- Covers the outside of a pool robot's wheel and hides its axle screw. The user prises it off to reach that screw.
- Datum: wheel axis and the outer end of the wheel's rim; depths run inward.
- Rim bore 141.6 at the end. Outside it the tyre's lip stands 2 proud, with a bore of 148.6.
- The wheel's web lies from 12.3 to 15.8 deep. It has three slots, 4 in x by 9 in y, the first centred at (37.1, −9), the others turned by 120°.
- Axle screw's head: top 0.45 deep.
- A decorative trim covers the middle and, with three spokes, the plate over the web's slots (the first spoke's corners at radius 26.5, 69 and 58, at 3°, 0° and −16.5°; from the last a straight edge runs to the next spoke's first corner, at −117°), and is fixed by three pegs of 3.9 diameter, the first at (16, −6), the others at 120°.
- Knocks against pool walls, sun, chlorine.
- 120,000 a year.

The disc needs to come off without a tool for its own fastening, so it snaps into the web's slots. ASA suits the sun and is elastic enough for hooks; the disc is injection moulded.

The plate is 148 mm across and 2.4 mm thick, and fits inside the tyre's lip. A 5 mm deep ring under it centres in the rim with 0.3 mm of play all round. The hooks' arms stand only 0.12 mm from the outer edges of their slots, so in a knock they touch first; they come to bear on the web's outer face, 12.5 mm from the plate, where they stand 0.16 mm off and so bend by at most 0.14 mm, a strain of 1.5 × 1.9 × 0.14 / 12.5² = 0.3 %, and then the rim takes the knock.

Three hooks reach through the web. Each arm is about 1.9 mm thick and 16 mm long, and its barb catches 0.7 mm of web. Snapping in strains it by 1.5 × 1.9 × 0.7 / 16² = 0.8 %. The barb's back is a ramp, so it lets go when the disc is prised.

Pins of the mould pass through the plate to form the barbs. Their holes reach 44 mm from the axis and lie under the trim's spokes; the trim also covers the three 4 mm holes for its pegs.

The part in FreeCAD (millimetres):

```python
"""Hub disc. z = 0 is the plate's underside, 0.2 outside the end of the wheel's rim, and z points outward."""

import math
import FreeCAD as App
import Part
from FreeCAD import Vector

SHUT_OFF = 3.2  # the lean of a mould's blade where it shuts on the other half
WHEEL_X = 156.7
RIM_D = 147
DISC_X, DISC_D, DISC_T = 187.7, 148, 2.4
TRIM_PEG, DISC_HOOK = (16, -6), (38, -9)
WEB_Z = 15


def hole(d, z0, z1, at=(0, 0)):
    return Part.makeCylinder(d / 2, z1 - z0, Vector(*at, z0))


def section(points, y=0):
    """A face of x and z points, at y."""
    corners = [Vector(x, y, z) for x, z in points]
    return Part.Face(Part.makePolygon(corners + corners[:1]))


def spun(*points):
    """A section of radii and heights, revolved about z."""
    return section(points).revolve(Vector(0, 0, 0), Vector(0, 0, 1), 360)


def oblong(w, h, z, at=(0, 0)):
    corners = [Vector(at[0] + a * w / 2, at[1] + b * h / 2, z) for a, b in ((-1, -1), (1, -1), (1, 1), (-1, 1))]
    return Part.makePolygon(corners + corners[:1])


def block(w, h, z0, z1, draft, at=(0, 0)):
    """An oblong at z0, drawn to z1, where it is smaller by the draft."""
    by = 2 * abs(z1 - z0) * math.tan(math.radians(draft))
    return Part.makeLoft([oblong(w, h, z0, at), oblong(w - by, h - by, z1, at)], True, True)


def blade(w, y0, y1, z0, z1, lean=0.55):
    """A blade of the mould, w wide at z0. Its side at y0 forms a hook that tapers like it, and has this lean; its other sides shut on the other half."""
    span = 2 * abs(y1 - y0)
    return block(w, span, z0, z1, SHUT_OFF, (0, y0)).common(block(2 * w, span, z0, z1, lean, (0, y1)))


def three(shape):
    return [shape.rotated(Vector(0, 0, 0), Vector(0, 0, 1), a) for a in (0, 120, 240)]


HOOK_REACH, HOOK_W = DISC_X - WHEEL_X - WEB_Z + 0.1, 9.2


def hook_windows():
    """Each ends in the back of a barb, a ramp that lets go when the disc is prised off."""
    x, y = DISC_HOOK
    window = blade(HOOK_W, 0.8, 3.8, DISC_T, -HOOK_REACH - 4)
    window = window.rotated(Vector(0, 0, 0), Vector(0, 0, 1), -90).translated(Vector(x, y, 0))
    ramp_x, ramp_z = x + 1.1, -HOOK_REACH
    barb = section([(ramp_x - 12, ramp_z + 10), (ramp_x + 12, ramp_z - 10), (ramp_x - 12, ramp_z - 10)], y - 10)
    return three(window.cut(barb.extrude(Vector(0, 20, 0))))


r, rim, (x, y) = DISC_D / 2, RIM_D / 2 - 3, DISC_HOOK
hook = section([(x - 1.1, 0), (x + 1.9, 0), (x + 1.8, -HOOK_REACH - 0.8), (x + 0.3, -HOOK_REACH - 4), (x - 0.85, -HOOK_REACH - 4)], y + 5)
hook = hook.extrude(Vector(0, -10, 0)).common(block(200, HOOK_W, DISC_T, -30, SHUT_OFF, (0, y)))

disc = spun((0, 0), (r, 0), (r - 0.1, DISC_T - 0.8), (r - 0.9, DISC_T), (r - 2.6, DISC_T), (r - 3, DISC_T - 0.3), (r - 3.4, DISC_T), (0, DISC_T))
ring = spun((rim - 2, 0), (rim, 0), (rim - 0.1, -4), (rim - 0.5, -5), (rim - 1.9, -5))
disc = disc.multiFuse([ring] + three(hook)).removeSplitter()
disc = disc.cut(hook_windows() + three(hole(4, 0, 3, TRIM_PEG))).removeSplitter()

result = disc
Part.show(result)
```
